Two copper bars leave a power supply through its rear panel and plug into a live 12 V connector. This part stops them from sliding.

Datum: the panel's inner face, midway between the bars; depth runs into the case.

- Bars: 4 mm thick, one above the other, with facing edges 8 mm apart. Each facing edge has a notch 2.8 mm deep, from 2.1 to 8.3 mm in depth. The notch's corners are rounded to 0.6 mm, at its mouth too.
- Plugging pushes the bars in with 120 N in total, and unplugging pulls them out with the same. The boards behind can follow 0.2 mm of movement but must not carry the force.
- Two 2.9 mm tapping screws come through the panel, 7.5 mm to each side of the bars' middle plane, and reach 10 mm in.
- A plastic collar, 8 mm wide, stands 2 mm into the case round the bars.
- The bars are opposite poles and run warm.
- 20,000 pieces a year.

The part bridges two poles, so it has to insulate as well as hold. PBT-GF30 V0 does both, and a two-plate mould makes it without slides.

A block 12.2 mm square reaches 2.1 mm into each notch. It is 6 mm thick, which leaves 0.1 mm at either end of the 6.2 mm notch; the bars can move by that much before the block holds them. The notch's rounded mouth takes 0.6 mm of the reach, so each bar brings 60 N onto about 1.5 x 4 mm, or 10 MPa.

Two bosses, 6.4 mm across, stand on the panel beside the collar. They are 2.2 mm high, so the block clears the collar by 0.2 mm and the screws pull against steel. Their 2.3 mm holes run right through, giving 8.2 mm of thread. Plugging loads the screws in tension; unplugging presses the bosses onto the panel. A pocket in the back leaves walls of about 2.4 mm and a 2 mm floor, to limit sinking.

The model, in CadQuery:

```python
"""Bar lock. z runs from the rear panel into the case; the tapping screws draw the two bosses onto the panel."""

import math

import cadquery as cq

T = 1
DRAFT = 0.6
PLUG_WALL = 2
PLUG_COLLAR = (8, 48, 3)
PLUG_SCREW = 7.5
LOCK_S = 12.2
LOCK_T = 6
LOCK_BOSS = 6.4
LOCK_GAP = PLUG_COLLAR[2] - T + 0.2


def rounded_square(s):
    return cq.Sketch().rect(s, s).vertices().fillet(1)


screws = [(-PLUG_SCREW, 0), (PLUG_SCREW, 0)]
lock = (
    cq.Workplane("XY", origin=(0, 0, LOCK_GAP))
    .placeSketch(rounded_square(LOCK_S))
    .extrude(LOCK_T, taper=DRAFT)
)
ears = (
    cq.Workplane("XY", origin=(0, 0, LOCK_GAP))
    .slot2D(2 * PLUG_SCREW + LOCK_BOSS, LOCK_BOSS)
    .extrude(LOCK_T, taper=DRAFT)
)
boss = cq.Solid.makeCone(
    LOCK_BOSS / 2 - LOCK_GAP * math.tan(math.radians(1)), LOCK_BOSS / 2, LOCK_GAP
)
pocket = (
    cq.Workplane("XY", origin=(0, 0, LOCK_GAP + PLUG_WALL))
    .placeSketch(rounded_square(LOCK_S - 4.8))
    .extrude(LOCK_T, taper=-1)
)
holes = cq.Workplane("XY").pushPoints(screws).circle(1.15).extrude(LOCK_GAP + LOCK_T)

lock = lock.union(ears)
for x, y in screws:
    lock = lock.union(cq.Workplane(obj=boss.translate(cq.Vector(x, y, 0))))

result = lock.cut(pocket).cut(holes)
```
